- Takes the motor's torque through a hollow chain wheel to the first gear of a chain hoist: 16.9 Nm rated, 37 Nm peak, 1,700 rpm, both ways.
- Datum: the gear-side face of bearing 6903 (17 × 30 × 7), which sits in the wheel. Plus points to the gear.
- Coupling sleeve: involute spline, module 0.8, 18 teeth, ending at −119.5. The motor's shaft fills it up to −147.5.
- Wheel's bore 22 mm; lip seal for 17 mm from −16 to −9.
- Mating gear: 116 teeth, normal module 1.5, shift −0.4, helix 19.1° left-hand, from +18 to +42, centres 100 mm, ratio 11.6.
- Ratchet teeth pass 18 mm from the axis between +3.9 and +11.5.
- Bearing 6200 (10 × 30 × 9) from +53 to +62.
- The shaft enters from the gear side with the 6903 already pressed on it. The gear end runs in oil.
- 3,000 a year.

The ratio of 11.6 leaves ten teeth, whose roots lie at 13.3 mm diameter. A separate pinion on a 12 mm shaft would have about 0.7 mm of wall, so shaft and pinion are one piece. A profile shift of +0.4 keeps so few teeth from being undercut; 0.32 would be the least.

The shaft is turned, its pinion and splines are hobbed, and it is case-hardened, as teeth, splines and seal seat all wear. The bearing seats are ground.

The splines have a 12.1 mm neck beside them, 15 mm long, where the hob runs out. This is the weakest place in torsion: 16 × 37,000 / (π × 12.1³) = 106 MPa, which the steel bears.

Bending loads the pinion harder. At peak torque the gear pushes on it with 5,000 N, 33.5 and 27.5 mm from the middles of the two bearings: 5,000 × 33.5 × 27.5 / 61 = 75,500 Nmm, and 32 × 75,500 / (π × 13.3³) = 327 MPa at the roots. With the helix's thrust and the torsion it comes to about 370 MPa; the core of 20MnCr5 yields near 700 MPa. At rated torque the bending is about 155 MPa and reverses at every turn, which the case-hardened steel also bears.

The long middle is 16.5 mm thick, so the 17 mm bearing slides over it freely up to its seat. A 20 mm collar is the bearing's shoulder. The teeth are 27 mm long and overlap the 24 mm gear at both ends. With a plain helix, they would bear at one end only, the wheel's, as the shafts tilt under the rated load: 0.1° is 0.04 mm over the gear's width. The pinion is therefore hobbed 0.1° askew, at 19.2° right-hand to the gear's 19.1°, so that the flank that lifts bears over the whole width. It is also crowned by 0.012 mm, which is too small to model and goes on the drawing as a note.

The model, in CadQuery:

```python
"""Long shaft, along z. The brief's datum lies at z = 122, and +z points to the gear."""

from math import acos, atan, cos, degrees, pi, radians, sin, tan
import cadquery as cq

CENTRES = 100
FAST_M, FAST_PINION, FAST_GEAR = 1.5, 10, 116
SHIFT, BACKLASH = 0.4, 0.08
HELIX = degrees(acos(FAST_M * (FAST_PINION + FAST_GEAR) / 2 / CENTRES))
# The pinion is hobbed so many degrees askew, as the shafts tilt under the rated load. It is also crowned by 0.012, too small to draw
LEAD_CORRECTION = 0.1
FIRST_PINION = (FAST_M, FAST_PINION, SHIFT, HELIX)
MOTOR_SPLINE = (0.8, 18)
BEARINGS = {"6903": (17, 30, 7), "6200": (10, 30, 9)}
JOURNAL = 0.01
NECK_R, UNDERCUT_R, UNDERCUT_DEPTH, UNDERCUT_L = 1, 0.6, 0.3, 2.5  # DIN 509 E
PARTITION = (175, 181)
SHAFT_SEAL = (17, 26, 7)
WHEEL_END = 122
SHAFT_BEARING_AT = WHEEL_END - BEARINGS["6903"][2]
SHAFT_SEAL_AT = SHAFT_BEARING_AT - SHAFT_SEAL[2] - 2
GEAR_RIM = (140, 164)
PINION_TEETH = (139, 166)
COUPLING = (-52.5, 2.5)
SPLINE_RUN_OUT = 15
SHAFT_SPLINE = (sum(COUPLING) / 2 + 0.5, COUPLING[1] + 0.5 - SPLINE_RUN_OUT)


def polar(r, angle):
    return r * cos(radians(angle)), r * sin(radians(angle))


def journals(*numbers, fit=JOURNAL):
    return [BEARINGS[number][0] + fit for number in numbers]


LONG_SHAFT_SEATS = journals("6903", "6200")


def tip_d(module, teeth, shift=0, helix=0):
    return module * (teeth / cos(radians(helix)) + 2 + 2 * shift)


def neck_d(module, teeth, shift=0, helix=0):
    """Just under the roots, where the hob runs out."""
    return round(tip_d(module, teeth, shift, helix) - 4.5 * module - 0.26, 1)


def toothed(z, flank, root, teeth, turn=0):
    """A toothed section at z; the flank is (radius, half the tooth's angle) from foot to tip."""
    foot, tip, step = flank[0][1], flank[-1][0], 360 / teeth
    section = cq.Workplane("XY", origin=(0, 0, z)).moveTo(*polar(root, turn - foot))
    for middle in (turn + step * k for k in range(teeth)):
        rise, fall = ([polar(r, middle + side * a) for r, a in flank] for side in (-1, 1))
        section = (
            section.lineTo(*rise[0])
            .spline(rise[1:], includeCurrent=True)
            .threePointArc(polar(tip, middle), fall[-1])
            .spline(fall[-2::-1], includeCurrent=True)
            .lineTo(*polar(root, middle + foot))
            .threePointArc(polar(root, middle + step / 2), polar(root, middle + step - foot))
        )
    return section.close()


def involute(z, module, teeth, shift=0, helix=0, turn=0, backlash=BACKLASH):
    """The section of a 20 degree gear at z, with a tooth at the angle turn."""
    pressure = atan(tan(radians(20)) / cos(radians(helix)))
    pitch = module * teeth / 2 / cos(radians(helix))
    base, tip, root = pitch * cos(pressure), pitch + module * (1 + shift), pitch - module * (1.25 - shift)
    half = (pi / 2 + 2 * shift * tan(radians(20))) / teeth - backlash / 2 / pitch + tan(pressure) - pressure
    start = max(base, root)
    radii = [start + (tip - start) * (k / 5) ** 1.5 for k in range(6)]
    flank = [(r, degrees(half - tan(acos(base / r)) + acos(base / r))) for r in radii]
    return toothed(z, flank, root, teeth, turn)


def helical(module, teeth, shift, helix, z0, z1):
    """First-stage teeth from z0 to z1, with a tooth on +x in the middle of the mesh."""
    twist = degrees(2 * cos(radians(helix)) * tan(radians(helix + LEAD_CORRECTION)) / (module * teeth))
    section = involute(z0, module, teeth, shift, helix, twist * (z0 - sum(GEAR_RIM) / 2))
    return section.twistExtrude(z1 - z0, twist * (z1 - z0))


def undercut(r, shoulder, back):
    """The grinding relief where a seat of radius r meets a shoulder; back points from the shoulder along the seat."""
    floor, slope = r - UNDERCUT_DEPTH, UNDERCUT_DEPTH / tan(radians(15))
    return (
        cq.Workplane("XZ")
        .moveTo(r + UNDERCUT_DEPTH, shoulder + back * (UNDERCUT_L + slope))
        .lineTo(floor, shoulder + back * (UNDERCUT_L - slope))
        .lineTo(floor, shoulder + back * UNDERCUT_R)
        .tangentArcPoint((UNDERCUT_R, -back * UNDERCUT_R))
        .lineTo(r + UNDERCUT_R, shoulder)
        .close()
        .revolve(360, (0, 0), (0, 1))
    )


journal, tip = (d / 2 for d in LONG_SHAFT_SEATS)
spline_neck, pinion_neck = neck_d(*MOTOR_SPLINE) / 2, neck_d(*FIRST_PINION) / 2
spline_end = COUPLING[1] + 0.5
shaft_end = PARTITION[0] + BEARINGS["6200"][2]

shaft = (
    cq.Workplane("XZ")
    .moveTo(0, SHAFT_SPLINE[0])
    .lineTo(spline_neck, SHAFT_SPLINE[0])
    .lineTo(spline_neck, spline_end - NECK_R)
    .tangentArcPoint((NECK_R, NECK_R))
    .lineTo(16.5 / 2, spline_end)
    .lineTo(16.5 / 2, SHAFT_SEAL_AT - 4)
    .lineTo(journal, SHAFT_SEAL_AT - 4 + 1.5)
    .lineTo(journal, WHEEL_END)
    .lineTo(20 / 2, WHEEL_END)
    .lineTo(20 / 2, WHEEL_END + 2)
    .lineTo(pinion_neck + NECK_R, WHEEL_END + 2)
    .tangentArcPoint((-NECK_R, NECK_R))
    .lineTo(pinion_neck, PARTITION[0])
    .lineTo(tip, PARTITION[0])
    .lineTo(tip, shaft_end - 0.3)
    .lineTo(tip - 0.3, shaft_end)
    .lineTo(0, shaft_end)
    .close()
    .revolve(360, (0, 0), (0, 1))
    .cut(undercut(journal, WHEEL_END, -1))
    .cut(undercut(tip, PARTITION[0], 1))
)

motor_spline = involute(SHAFT_SPLINE[0], *MOTOR_SPLINE).extrude(SHAFT_SPLINE[1] - SHAFT_SPLINE[0])

result = shaft.union(motor_spline).union(helical(*FIRST_PINION, *PINION_TEETH))
```
